The turret turns on a robot's foot and carries the shoulder, two motors and a spring balancer. Datum: turning axis at floor level; x rearward, z up, mm.

1. Foot reducer: face z = 220, pilot 284; M12 on a 370 circle every 15°, none from 90° to 135° but one at 123°. A cable tube opens at z = 267.
2. Foot motor, shaft down: radius 160 at 110°, seat z = 372. Its pinion runs in a needle bearing, 63 across and 20 long, from z = 290 up. Both motors: spigot 114.3, four M12 on a 200 circle.
3. Shoulder reducer: axis along y at x = −530, z = 600; face y = 48, pilot 284, 24 M10 on a 344 circle. Motor seat y = 76.
4. Balancer: 40 mm pins at x = 272, z = 542; barrel 329 wide, centred on y = −50. Its rod's clevis and the arm's lug that it pulls swing down to z = 348, between y = −87 and −13.
5. Peak loads: shoulder 12.5 kN·m, balancer 25.6 kN. Stops, with a rubber buffer on each flank: 41 kN at radius 296 about the foot, at 180° and z = 196; 59 kN at 211 about the shoulder, 42° above rearward and at y = 13.
6. Coolant mist; 1,000 a year.

The faces point four ways and the loads are high, so I cast it in ductile iron with cores. A weldment would need many plates, stress relief and the same machining.

The shoulder stands 530 mm ahead of the axis. Two webs, 28 and 16 mm thick, carry it. Strips along their front and rear edges close them to a box against twist. Two buttresses brace the webs sideways, and a three-ribbed keel under the 45 mm deck leads the load into the round skirt.

The balancer hangs between two cheeks with 45.5 mm long pin seats. Half of 25.6 kN on 40 × 45.5 mm is 7 MPa on average. The barrel loads the pin 12 mm inside the cheek, 34.8 mm from the seat's middle, which raises the seat's inner edge to 7 × (1 + 6 × 34.8 / 45.5) = 39 MPa. Ductile iron yields at 250 MPa or more, so it bears that. Each cheek clears the barrel by 2 mm.

The bolt at 123° lies under the motor's pedestal, so a 20 mm hole through the pedestal reaches it before the motor goes on. Coolant would collect in the well round the cable tube. Two 10 mm drains start 20 mm below the tube's mouth. But the flat roof round the tube lies at z = 268, 1 mm above the mouth, so from a plain roof coolant could run into the tube without reaching the drains. A rim 6 mm high and 6 mm thick therefore stands on the roof, round its 84 mm hole, and sends the coolant outward to the well.

The part in CadQuery (millimetres):

```python
"""Turret."""

from math import asin, cos, degrees, radians, sin, sqrt, tan
import cadquery as cq

X, Y, Z = cq.Vector(1, 0, 0), cq.Vector(0, 1, 0), cq.Vector(0, 0, 1)


class Cut:
    """Machined holes: seat, bore, sink, drill, tap or mouth"""

    def __init__(self, kind, points, out, d, depth):
        self.kind, self.points, self.out, self.d, self.depth = kind, points, out, d, depth


class Lug:
    """Part of a ring; the half angle takes in its buffers"""

    def __init__(self, inner, outer, angle, half):
        self.inner, self.outer, self.angle, self.half = inner, outer, angle, half


def polar(r, angle, about=(0, 0)):
    return about[0] + r * cos(radians(angle)), about[1] + r * sin(radians(angle))


def ring(r, count, first=0, about=(0, 0)):
    return [polar(r, first + 360 * k / count, about) for k in range(count)]


def tooling(points, out, depth):
    """Holes by which a casting is screwed to the machine's table"""
    return Cut("drill", points, out, 6.6, depth)


def deburred(cut):
    """The holes, and the chamfer that breaks the edge of their mouths."""
    return [cut, Cut("mouth", cut.points, cut.out, cut.d, EDGE_BREAK)]


def corners(a, b, about=(0, 0)):
    return [(about[0] + i * a, about[1] + j * b) for i, j in ((1, 1), (-1, 1), (-1, -1), (1, -1))]


def on_y(y, spots=((0, 0),)):
    return [(a, y, b) for a, b in spots]


def on_z(z, spots=((0, 0),)):
    return [(a, b, z) for a, b in spots]


SHOULDER = (-530, 600)  # J2, ahead of J1 and above the floor
GRIP = 0.04  # on the diameter of pressed shafts and needle cups
LEAD_IN = EDGE_BREAK = 0.5  # on seats, and on the cut edges that a hand meets
CAST_CHAMFER = 1  # round a milled face whose rim no cutter reaches
PITCH = {3: 0.5, 4: 0.7, 5: 0.8, 6: 1, 8: 1.25, 10: 1.5, 12: 1.75, 16: 2, 20: 2.5, 24: 3}
TAP_DRILL = {3: 2.5, 4: 3.3, 5: 4.2, 6: 5, 8: 6.8, 10: 8.5, 12: 10.2, 16: 14, 20: 17.5, 24: 21}
CLEAR = {3: 3.4, 4: 4.5, 5: 5.5, 6: 6.6, 8: 9, 10: 11, 12: 13.5, 16: 17.5, 20: 22}
NEEDLES = {"HK4020": (40, 47, 20), "HK5020": (50, 58, 20), "HK5520": (55, 63, 20)}  # ISO 3245
MODULE = 2
BUFFER = (40, 30, 25)
BUFFER_SCREWS = [(-11, 0), (11, 0)]
J1_DOG = Lug(274, 318, 180, 10)
J2_LUG = Lug(190, 232, 42, 13.5)  # on the turret


def buffer_seats(lug, plane):
    """Where the buffers lie on both flanks of a lug; the plane's origin is on the joint's axis."""
    middle = sqrt(((lug.inner + lug.outer) / 2) ** 2 - BUFFER[2] ** 2)
    seats = []
    for side in (-1, 1):
        outward, onward = [cq.Vector(*polar(1, lug.angle + side * angle)) for angle in (lug.half, lug.half + 90)]
        seat = cq.Plane(outward * middle - onward * BUFFER[2], outward, onward)
        seats.append(cq.Plane(cq.Location(plane) * cq.Location(seat)))
    return seats


def buffer_threads(seats):
    return [Cut("tap", [seat.toWorldCoords(spot) for spot in BUFFER_SCREWS], seat.zDir, 6, 13) for seat in seats]


MAIN_FLANGE, MAIN_SPIGOT, MAIN_CIRCLE, MAIN_SCREW = 174, 114.3, 200, 12
CASE_PILOT = 284
PILOT_HEIGHT = 6
GEAR_ROOM = 35
GEAR_ROOF = 48
CENTRE_TEETH = 136
TUBE_SEAL = (90, 10)
J1_TEETH = 24


def centres(a, b):
    return MODULE * (a + b) / 2


J1_FACE = 220
DECK_CLAMP = 24  # width
CLAMP_HOLE = 19


def clamp_screws(width, about=(0, 0)):
    return [(about[0] + side * (width / 2 + CLAMP_HOLE), about[1]) for side in (-1, 1)]


DECK_BOTTOM, DECK_TOP = 320, 365
DECK = [(257, -270), (257, 270), (-235, 270), (-492, 240), (-492, -70), (-406, -70), (-404, -221), (-236, -270)]
DECK_POCKETS = [[(0, 18), (238, 18), (238, 252), (0, 252)], [(-388, -118), (-388, -206), (-234, -250), (238, -250), (238, -118)]]  # none under the shoulder
DECK_WEB = 22
SKIRT = [(0, J1_FACE), (258, J1_FACE), (258, 229), (252, 234), (222, 246), (216, 256), (216, 312), (224, DECK_BOTTOM), (0, DECK_BOTTOM)]
WELL_FLOOR = 248
TURRET_WELL = [(0, J1_FACE + GEAR_ROOF), (152, J1_FACE + GEAR_ROOF), (164, WELL_FLOOR), (197, WELL_FLOOR), (200, 252), (202, 360), (207, DECK_TOP), (0, DECK_TOP)]
TUBE_RIM = (42, 48, J1_FACE + GEAR_ROOF, J1_FACE + GEAR_ROOF + 6)  # keeps coolant on the well's roof out of the cable tube
J1_MOTOR_ANGLE, J1_MOTOR_SEAT, PEDESTAL_R, J1_NEEDLE_Z = 110, 372, 46, 290
J1_MOTOR = polar(centres(J1_TEETH, CENTRE_TEETH), J1_MOTOR_ANGLE)
TURRET_CIRCLE = 185
HIDDEN_SCREW = polar(TURRET_CIRCLE, J1_MOTOR_ANGLE + 13)  # reached through the pedestal
TURRET_SCREWS = [polar(TURRET_CIRCLE, a) for a in range(0, 360, 15) if abs(a - J1_MOTOR_ANGLE) > 30]
BALANCER_Y = -50  # so that the clevis passes the J2 stop
PIVOT, CHEEK_IN, CHEEK_OUT = (272, 542), 166.5, 212  # the cheeks' faces from the balancer's middle
NEAR_CHEEK = [(-236, DECK_TOP - 5), (257, DECK_TOP - 5), (352, 550), (300, 616), (-236, 446)]
CHEEK_PANEL = [(-226, 374), (248, 374), (335, 548), (295, 599), (-226, 434)]
FAR_CHEEK = [(166, DECK_TOP - 5), (257, DECK_TOP - 5), (338, 545), (297, 598), (232, 575)]
CHEEK_Y, PANEL_DEPTH, CHEEK_BOSS = (-270, -221), 11, 46
TRUNNION_SCREWS = ring(27, 4, 45)
J2_RIM, J2_FACE, J2_MOTOR_SEAT, J2_HOUSING_R, J2_FLANGE_R = 30, 48, 76, 187, 180
J2_HOUSING = [(0, J2_RIM + 0.5), (J2_HOUSING_R, J2_RIM + 0.5), (J2_HOUSING_R, 100), (182, 109), (166, 122), (156, 122), (154, 82), (146, 73), (128, 73), (125, J2_MOTOR_SEAT), (0, J2_MOTOR_SEAT)]
J2_CASE_SCREWS = ring(172, 24, 7.5)
J2_WEB = [(-488, DECK_TOP - 5), (-205, DECK_TOP - 5), (-385, 705), (-530, 600), (-560, 425)]
J2_WEBS = ((34, 62), (84, 100))
CLEVIS_TROUGH = (-500, -170, -104, 4, 342)  # x from, x to, y from, y to, floor
WEB_RIM = 20  # closes the two webs to a box
KEEL = [(-140, 229), (-250, 229), (-343, 278), (-405, 310), (-405, DECK_BOTTOM), (-140, DECK_BOTTOM)]  # a box of three ribs carries the shoulder on the skirt
KEELS, KEEL_FLOOR = ((-11, 11), (55, 73), (130, 148)), [*KEEL[:3], (-337, 289), (-246, 241), (-140, 241)]
BUTTRESSES, BUTTRESS_FOOT, BUTTRESS_THICK = ((-452, 455), (-362, 580)), 236, 18  # x and height of the ribs across the webs
J1_DOG_Z, J1_DOG_ROOT = (180, J1_FACE + 4, 262), Lug(208, J1_DOG.outer, J1_DOG.angle, 9)  # its tip, its root's underside and top
J2_LUG_Y = (-3, 100)
J2_LUG_ROOT = Lug(J2_FLANGE_R + 2, J2_LUG.outer, J2_LUG.angle, J2_LUG.half)
J2_DOG_TIP = 29
J1_BUFFERS = buffer_seats(J1_DOG, cq.Plane(cq.Vector(0, 0, J1_DOG_Z[0] + BUFFER[1] / 2 + 1), X, Z))
J2_BUFFERS = buffer_seats(J2_LUG, cq.Plane(cq.Vector(SHOULDER[0], (J2_LUG_Y[0] + J2_DOG_TIP) / 2, SHOULDER[1]), X, -Y))
DRAINS = [Cut("drill", on_z(WELL_FLOOR + 4, [polar(226, angle)]), cq.Vector(*polar(1, angle)), 10, 33) for angle in (22.5, 52.5)]  # of the well
DRAIN_BOSS = (9, -16)  # radius and root
APRON_SCREWS = corners(20, 95, (-450, 120))
BRACKET_SCREWS = [(-345, -133), (-225, -133)]
DECK_STRAP = (-200, 185)
J1_GREASE, J2_GREASE = [polar(105, 200), polar(105, 340)], [polar(112, 90, SHOULDER), polar(112, 270, SHOULDER)]  # inlet, outlet
DECK_RIM_HOLES = [(-380, 220), (-160, 252), (120, 252)]
TURRET_TOOLING = [*deburred(tooling(on_z(DECK_TOP, [*DECK_RIM_HOLES, (-420, 18), (225, 240), (225, -150)]), Z, 46)),
                  *deburred(tooling(on_y(J2_WEBS[1][1], [(-480, 390), (-400, 390), (-320, 390), (-245, 390), (-320, 540)]), Y, 68))]
TURRET_CUTS = [
    Cut("seat", on_z(J1_FACE), -Z, CASE_PILOT, PILOT_HEIGHT + 2),
    Cut("seat", on_z(J1_FACE + GEAR_ROOM), -Z, *TUBE_SEAL),
    Cut("tap", on_z(DECK_BOTTOM, APRON_SCREWS), -Z, 6, 15),
    *buffer_threads(J1_BUFFERS + J2_BUFFERS), *[cut for drain in DRAINS for cut in deburred(drain)],
    *deburred(tooling(on_z(DECK_BOTTOM, DECK_RIM_HOLES), -Z, 2)),
    Cut("drill", on_z(J1_FACE, [*TURRET_SCREWS, HIDDEN_SCREW]), -Z, CLEAR[12], 28),
    Cut("seat", on_z(J1_MOTOR_SEAT, [J1_MOTOR]), Z, MAIN_SPIGOT, 4),
    Cut("seat", on_z(J1_MOTOR_SEAT - 4, [J1_MOTOR]), Z, NEEDLES["HK5520"][1] - GRIP, J1_MOTOR_SEAT - 4 - J1_NEEDLE_Z),
    Cut("sink", on_z(WELL_FLOOR, TURRET_SCREWS), Z, 20, 2),
    Cut("sink", on_z(J1_MOTOR_SEAT - 4, [HIDDEN_SCREW]), Z, 20, J1_MOTOR_SEAT - 2 - WELL_FLOOR),
    Cut("tap", on_z(J1_MOTOR_SEAT, ring(MAIN_CIRCLE / 2, 4, 45, J1_MOTOR)), Z, MAIN_SCREW, 26),
    Cut("tap", on_z(DECK_TOP, BRACKET_SCREWS + clamp_screws(DECK_CLAMP, DECK_STRAP)), Z, 6, 15),
    Cut("tap", on_z(J1_FACE + GEAR_ROOF, J1_GREASE), Z, 6, 15),
    Cut("bore", on_y(J2_RIM + 0.5, [SHOULDER]), -Y, 2 * J2_FLANGE_R + 1, J2_FACE - J2_RIM - 0.5),
    Cut("seat", on_y(J2_FACE, [SHOULDER]), -Y, CASE_PILOT, PILOT_HEIGHT + 1),
    Cut("seat", on_y(J2_FACE + PILOT_HEIGHT + 1, [SHOULDER]), -Y, MAIN_SPIGOT, 25),
    Cut("tap", on_y(J2_FACE, [(SHOULDER[0] + a, SHOULDER[1] + b) for a, b in J2_CASE_SCREWS]), -Y, 10, 21),
    Cut("tap", on_y(J2_MOTOR_SEAT, ring(MAIN_CIRCLE / 2, 4, 45, SHOULDER)), Y, MAIN_SCREW, 25),
    Cut("tap", on_y(J2_MOTOR_SEAT, J2_GREASE), Y, 6, 23),
    *[cut for side in (-1, 1) for cut in (
        Cut("seat", on_y(BALANCER_Y + side * CHEEK_OUT, [PIVOT]), Y * side, 40, CHEEK_OUT - CHEEK_IN + 1),
        Cut("tap", on_y(BALANCER_Y + side * CHEEK_OUT, [(PIVOT[0] + a, PIVOT[1] + b) for a, b in TRUNNION_SCREWS]), Y * side, 6, 14))],
]


def frame(origin, z):
    return cq.Location(cq.Plane(cq.Vector(origin), Z if abs(z.x) > 1e-6 and abs(z.z) < 1e-6 else X, z))


def plate_y(points, start, end):
    return cq.Workplane("XZ", origin=(0, start, 0)).polyline(points).close().extrude(start - end)


def plate_z(points, start, end):
    return cq.Workplane("XY", origin=(0, 0, start)).polyline(points).close().extrude(end - start)


def disc_y(r, spot, start, end):
    return cq.Workplane("XZ", origin=(spot[0], start, spot[1])).circle(r).extrude(start - end)


def disc_z(r, spot, start, end):
    return cq.Workplane("XY", origin=(spot[0], spot[1], start)).circle(r).extrude(end - start)


def lug_plan(workplane, lug, buffered=False):
    """Part of a ring with radial flanks, which are set back where it carries buffers."""
    outer, inner = (lug.half - degrees(asin(buffered * BUFFER[2] / r)) for r in (lug.outer, lug.inner))
    return (
        workplane.moveTo(*polar(lug.outer, lug.angle - outer))
        .threePointArc(polar(lug.outer, lug.angle), polar(lug.outer, lug.angle + outer))
        .lineTo(*polar(lug.inner, lug.angle + inner))
        .threePointArc(polar(lug.inner, lug.angle), polar(lug.inner, lug.angle - inner))
        .close()
    )


def turn(profile, at=cq.Location()):
    """Revolves a section of (radius, z) points."""
    return cq.Workplane("XZ").polyline(profile).close().revolve(360, (0, 0, 0), (0, 1, 0)).val().moved(at)


def tube(inner, outer, start, end):
    return [(inner, start), (outer, start), (outer, end), (inner, end)]


def drilled_depth(cut):
    """How deep the drill's full diameter goes."""
    return cut.depth + (2 * PITCH[cut.d] if cut.kind == "tap" else 0)


def hole_section(cut):
    r, deep = cut.d / 2, drilled_depth(cut)
    if cut.kind in ("bore", "sink"):
        return tube(0, r, -deep, 0)
    if cut.kind == "mouth":
        return [(0, -2 * deep), (r - deep, -2 * deep), (r + deep, 0), (0, 0)]
    if cut.kind == "seat":
        return [(0, -deep), (r, -deep), (r, -LEAD_IN), (r + LEAD_IN, 0), (0, 0)]
    core = TAP_DRILL[cut.d] / 2 if cut.kind == "tap" else r
    step = [(core, -cut.depth), (r, -cut.depth)] if cut.kind == "tap" else []
    return [(0, -deep - core * tan(radians(31 if cut.kind == "drill" else 20))), (core, -deep), *step, (r, 0), (0, 0)]


def machine(body, cuts):
    """Bores, drills and taps the piece."""
    tools = [turn(hole_section(cut), frame(point, cut.out)) for cut in cuts for point in cut.points]
    return body.cut(cq.Workplane().newObject(tools))


def rims(body, out, point):
    """The outer edges of the flat faces that look that way and lie in the plane of that point."""
    faces = body.faces("%PLANE").filter(
        lambda face: face.normalAt().dot(out) > 0.9999 and abs((face.Center() - point).dot(out)) < 1e-3
    )
    return body.newObject([edge for face in faces.vals() for edge in face.outerWire().Edges()])


GEAR_CAVITY = [(0, -5), (139, -5), (139, 7), (142, 9), (141, GEAR_ROOM), (42, GEAR_ROOM), (42, GEAR_ROOF), (0, GEAR_ROOF)]


def round_top(points, radius, start, end):
    return plate_y(points, start, end).edges("|Y").filter(lambda edge: edge.Center().z > PIVOT[1]).fillet(radius)


def web_rim():
    """Strips along the front and the rear edge of the shoulder's webs; the core leaves by a gap at the rear foot."""
    front_foot, rear_foot, top, _, chin = J2_WEB
    rear_end = (rear_foot[0] + (top[0] - rear_foot[0]) / 4, rear_foot[1] + (top[1] - rear_foot[1]) / 4)
    strips = [(chin, front_foot, WEB_RIM), (top, rear_end, -WEB_RIM)]
    return [[a, b, (b[0] + width, b[1]), (a[0] + width, a[1])] for a, b, width in strips]


body = plate_z(DECK, DECK_BOTTOM, DECK_TOP)
for pocket in DECK_POCKETS:
    room = plate_z(pocket, DECK_BOTTOM, DECK_TOP - DECK_WEB).edges("|Z").fillet(12)
    body = body.cut(room.cut(disc_z(SKIRT[1][0], (0, 0), DECK_BOTTOM, DECK_TOP - DECK_WEB)))
body = body.union(turn(SKIRT))
for drain in DRAINS:
    body = body.union(turn(tube(0, *DRAIN_BOSS, 0), frame(drain.points[0], drain.out)))
for keel in KEELS:
    body = body.union(plate_y(KEEL, *keel))
body = body.union(plate_y(KEEL_FLOOR, KEELS[0][1], KEELS[-1][0]))
body = body.union(lug_plan(cq.Workplane("XY", origin=(0, 0, J1_DOG_Z[1])), J1_DOG_ROOT).extrude(J1_DOG_Z[2] - J1_DOG_Z[1]))
body = body.union(lug_plan(cq.Workplane("XY", origin=(0, 0, J1_DOG_Z[0])), J1_DOG, buffered=True).extrude(J1_DOG_Z[1] - J1_DOG_Z[0]))
body = body.cut(turn(TURRET_WELL))
body = body.cut(plate_z(tube(*CLEVIS_TROUGH[:4]), CLEVIS_TROUGH[4], DECK_TOP))

# pedestal of the J1 motor
body = body.union(disc_z(PEDESTAL_R, J1_MOTOR, WELL_FLOOR, J1_MOTOR_SEAT))
for spot in (HIDDEN_SCREW, polar(TURRET_CIRCLE + 6, J1_MOTOR_ANGLE + 8)):
    body = body.union(disc_z(19, spot, WELL_FLOOR, J1_MOTOR_SEAT))
body = body.union(
    cq.Workplane("XY", origin=(J1_MOTOR[0], J1_MOTOR[1], J1_MOTOR_SEAT - 22))
    .rect(MAIN_FLANGE + 2, MAIN_FLANGE + 2)
    .extrude(22)
    .edges("|Z")
    .fillet(14)
)
body = body.cut(turn(GEAR_CAVITY, cq.Location((0, 0, J1_FACE))))
body = body.union(turn(tube(*TUBE_RIM)))
body = body.cut(disc_z(30, J1_MOTOR, J1_FACE + PILOT_HEIGHT, J1_NEEDLE_Z))  # the pinion's room is closed below, so that the O-ring runs inside the bolts

# cheeks that carry the balancer
body = body.union(round_top(NEAR_CHEEK, 48, *CHEEK_Y))
body = body.cut(round_top(CHEEK_PANEL, 36, CHEEK_Y[0], CHEEK_Y[0] + PANEL_DEPTH))
body = body.cut(round_top(CHEEK_PANEL, 36, CHEEK_Y[1], CHEEK_Y[1] - 16))
body = body.union(round_top(FAR_CHEEK, 40, BALANCER_Y + CHEEK_IN + 3, BALANCER_Y + CHEEK_OUT - 3))
for side in (-1, 1):
    body = body.union(disc_y(CHEEK_BOSS, PIVOT, BALANCER_Y + side * CHEEK_IN, BALANCER_Y + side * CHEEK_OUT))
body = rims(body, -Y, Y * (BALANCER_Y - CHEEK_OUT)).chamfer(CAST_CHAMFER)

# shoulder housing on two webs
for web in J2_WEBS:
    body = body.union(plate_y(J2_WEB, *web).cut(disc_y(172, SHOULDER, *web)))
for strip in web_rim():
    gap = (J2_WEBS[0][1], J2_WEBS[1][0])
    body = body.union(plate_y(strip, *gap).cut(disc_y(172, SHOULDER, *gap)))
for x, top in BUTTRESSES:
    body = body.union(
        cq.Workplane("YZ", origin=(x, 0, 0))
        .polyline([(J2_WEBS[1][0], DECK_TOP), (BUTTRESS_FOOT, DECK_TOP), (J2_WEBS[1][1] + BUTTRESS_THICK, top), (J2_WEBS[1][0], top)])
        .close()
        .extrude(BUTTRESS_THICK)
    )
body = body.union(turn(J2_HOUSING, frame((SHOULDER[0], 0, SHOULDER[1]), Y)))
for lug, start in ((J2_LUG, J2_LUG_Y[0]), (J2_LUG_ROOT, J2_WEBS[0][0])):
    plane = cq.Workplane("XZ", origin=(SHOULDER[0], start, SHOULDER[1]))
    body = body.union(lug_plan(plane, lug, buffered=True).extrude(start - J2_LUG_Y[1]))

for out, at in ((-Z, Z * J1_FACE), (Z, Z * J1_MOTOR_SEAT), (Y, Y * (BALANCER_Y + CHEEK_OUT))):
    body = rims(body, out, at).chamfer(EDGE_BREAK)

result = machine(body, TURRET_TOOLING + TURRET_CUTS)
```
